- This piece carries the pusher motor's plate at the tail of a foam drone body.
- Datum: motor axis; Y sideways, Z up.
- Foam tail face: about 92 wide at Z 0, and from Z -34 to 28 on the centre line. The foam can be shaped to seat the piece and support it from in front.
- Motor plate, behind: four 2.9 mm tapping screws at Y ±21.5, Z ±12, reaching 7.5 mm past the plate.
- Screw heads on the plate's front, 5.7 mm across: at Y ±12.5 and at Z ±9.5.
- A speed controller on a tongue, 22 wide, from Z -22 to -11, must draw out backwards with the motor.
- Cooling air leaves by two vents in the plate, 11 wide × 14 high, at Y ±23.5.
- Thrust 27 N forward, torque 0.5 N m.
- 300 a year.

Thrust pushes the plate forward onto this piece, so the screws carry little: 0.5 N m over four screws at 24.6 mm is 5 N each. What they need is a material that holds a tapping thread, which foam doesn't. Plywood 6 mm thick does, and it glues to the foam all round. It is laser-cut and painted.

One cross-shaped window serves everything that passes. Its upright part is 30 wide from Z -22.5 to 14, and clears the controller, its tongue and the upper and lower screw heads. Its arms are 58 wide and 14 high, in line with the air vents, and clear the side heads.

The outline is a ten-sided shape, 72 × 50, that stays inside the tapering tail and leaves foam round it. Its straight sides also stop it from turning in its seat. The four screw pilots are 2.2 mm and stand in the corners of the cross, where the wood is widest.

The part in FreeCAD (millimetres):

```python
"""Firewall, drawn flat about the motor axis: X here is the brief's Y, Y is its Z, and Z runs aft from the front face."""

import FreeCAD as App
import Part
from FreeCAD import Vector

FIREWALL, FIREWALL_T = [(15, -28), (31, -17), (36, 0), (31, 15), (14, 22)], 6  # half outlines
FIREWALL_WINDOW = [(15, -22.5), (15, -7), (29, -7), (29, 7), (15, 7), (15, 14)]
PLATE_SCREWS = (43, 24)


def left_and_right(half):
    return [*half, *((-y, z) for y, z in reversed(half))]


def prism(outline, height):
    points = [Vector(x, y, 0) for x, y in outline]
    wire = Part.makePolygon(points + points[:1])
    return Part.Face(wire).extrude(Vector(0, 0, height))


firewall = prism(left_and_right(FIREWALL), FIREWALL_T)

window = prism(left_and_right(FIREWALL_WINDOW), FIREWALL_T)
corners = [e for e in window.Edges if abs(e.CenterOfMass.z - FIREWALL_T / 2) < 0.01]
window = window.makeFillet(3, corners)

holes = [
    Part.makeCylinder(1.1, FIREWALL_T, Vector(x, y, 0))
    for x in (-PLATE_SCREWS[0] / 2, PLATE_SCREWS[0] / 2)
    for y in (-PLATE_SCREWS[1] / 2, PLATE_SCREWS[1] / 2)
]

result = firewall.cut([window, *holes])
Part.show(result)
```
